Under an encoder's rotor, this piece connects three fixed contact areas as it turns.

Datum: the rotor's flat underside, with the tracks 1.0 mm below it. Angles are about the shaft axis.

- Touch the tracks at 0°, 120° and 240°, within 3.1 to 4.2 mm radius, with 0.05 to 0.5 N at each place.
- Fixed to the rotor by three 0.8 mm plastic pegs at 3.2 mm radius, at −93°, 27° and 147°. The seat is a 5.8 mm disc with a 1.4 mm boss at each peg.
- Stay inside a well of 4.35 mm radius, and clear a 3.95 mm shaft that slides through the middle.
- Turns both ways without end; 15,000 cycles of one turn each way, in grease.
- 5 V, 10 mA.
- 3,000,000 a year.

One stamping in 0.12 mm phosphor bronze serves as conductor and as three springs; silver plating makes the contact.

A flat ring, 2.45 to 2.9 mm in radius, joins the arms and clears the shaft by almost 0.5 mm. Three spokes carry the peg holes, 0.85 mm across. From each spoke an arm curves round the axis between 3.2 and 4.0 mm radius, which gives it far more length than a radial arm could have in this well.

The arms slope down at 18° and end in a rounded heel on the track, with a toe turned up beyond it, so that neither direction of turning digs in. A 0.2 mm slit splits each arm into two tips, so a speck under one doesn't break the circuit.

The arms are bent 8° further than they sit. Over 2.9 mm of slope that is 0.4 mm of preload, and I estimate 0.15 N an arm, to be measured.

The model, in CadQuery:

```python
"""Wiper.

Heights are from the encoder's face on the circuit board: the rotor's flat underside is at z = 2.5, the tracks at z = 1.5.
"""

from math import atan, cos, degrees, radians, sin, tan
import cadquery as cq

body_h = 6.4
peg_hole_d = 0.85
rotor_z = 2.5
pulses, arms = 15, 3
cycle = 360 / pulses
track_z = 1.5
wiper_t, wiper_r, wiper_slope, wiper_toe = 0.12, 0.3, 18, 0.6
hub_radii, arm_radii, slit_w = (2.45, 2.9), (3.2, 4.0), 0.2
spoke_arc, slit_from = (-104, -82), -35
wiper_peg_r, wiper_peg_angle = 3.2, sum(spoke_arc) / 2
well_d = 8.7
wiper_z, wiper_tan = rotor_z - wiper_t / 2, tan(radians(wiper_slope))
heel_z = track_z + wiper_t / 2 - (wiper_r + wiper_t / 2) * (1 / cos(radians(wiper_slope)) - 1)
wiper_path = [(-well_d / 2, wiper_z), ((heel_z - wiper_z) / wiper_tan, wiper_z), (0, heel_z), (wiper_toe, heel_z + wiper_toe * wiper_tan)]


def strip_side(offset):
    """One side of the bent strip, with sharp corners, at an offset from its middle."""
    slope = radians(wiper_slope)
    start, bend, heel, toe = wiper_path
    return [
        (start[0], start[1] + offset),
        (bend[0] + offset * tan(slope / 2), bend[1] + offset),
        (heel[0], heel[1] + offset / cos(slope)),
        (toe[0] - offset * sin(slope), toe[1] + offset * cos(slope)),
    ]


def strip():
    """The strip bent along the wiper path, as wide as the well."""
    top, bottom = strip_side(wiper_t / 2), strip_side(-wiper_t / 2)
    body = cq.Workplane("YZ").polyline(top + bottom[::-1]).close().extrude(well_d / 2, both=True)
    outer_r = wiper_r + wiper_t
    for (y, z), radius in (
        (top[1], outer_r),
        (bottom[1], wiper_r),
        (top[2], wiper_r),
        (bottom[2], outer_r),
    ):
        body = body.edges(cq.selectors.NearestToPointSelector((0, y, z))).fillet(radius)
    return body


def polar(radius, angle):
    return radius * cos(radians(angle)), radius * sin(radians(angle))


def sector(radii, start, end, z=0):
    middle = (start + end) / 2
    return (
        cq.Workplane("XY", origin=(0, 0, z))
        .moveTo(*polar(radii[0], start))
        .lineTo(*polar(radii[1], start))
        .threePointArc(polar(radii[1], middle), polar(radii[1], end))
        .lineTo(*polar(radii[0], end))
        .threePointArc(polar(radii[0], middle), polar(radii[0], start))
        .close()
    )


def arm_plan():
    """One forked arm of the wiper; it touches the tracks on the x axis."""
    middle = sum(arm_radii) / 2
    plan = sector(arm_radii, spoke_arc[1], degrees(atan(wiper_toe / arm_radii[1]))).extrude(body_h)
    slit = sector((middle - slit_w / 2, middle + slit_w / 2), slit_from, cycle).extrude(body_h)
    return plan.cut(slit)


def hub():
    bottom_z = rotor_z - wiper_t
    body = cq.Workplane("XY", origin=(0, 0, bottom_z)).circle(hub_radii[1]).circle(hub_radii[0]).extrude(wiper_t)
    spoke = sector((hub_radii[0], arm_radii[1]), *spoke_arc, z=bottom_z).extrude(wiper_t)
    for i in range(arms):
        body = body.union(spoke.rotate((0, 0, 0), (0, 0, 1), i * 360 / arms))
    peg_holes = (
        cq.Workplane("XY", origin=(0, 0, bottom_z))
        .polarArray(wiper_peg_r, wiper_peg_angle, 360, arms)
        .circle(peg_hole_d / 2)
        .extrude(wiper_t)
    )
    return body.cut(peg_holes)


arm = strip().intersect(arm_plan())
wiper = hub()
for i in range(arms):
    wiper = wiper.union(arm.rotate((0, 0, 0), (0, 0, 1), i * 360 / arms))

result = wiper
```
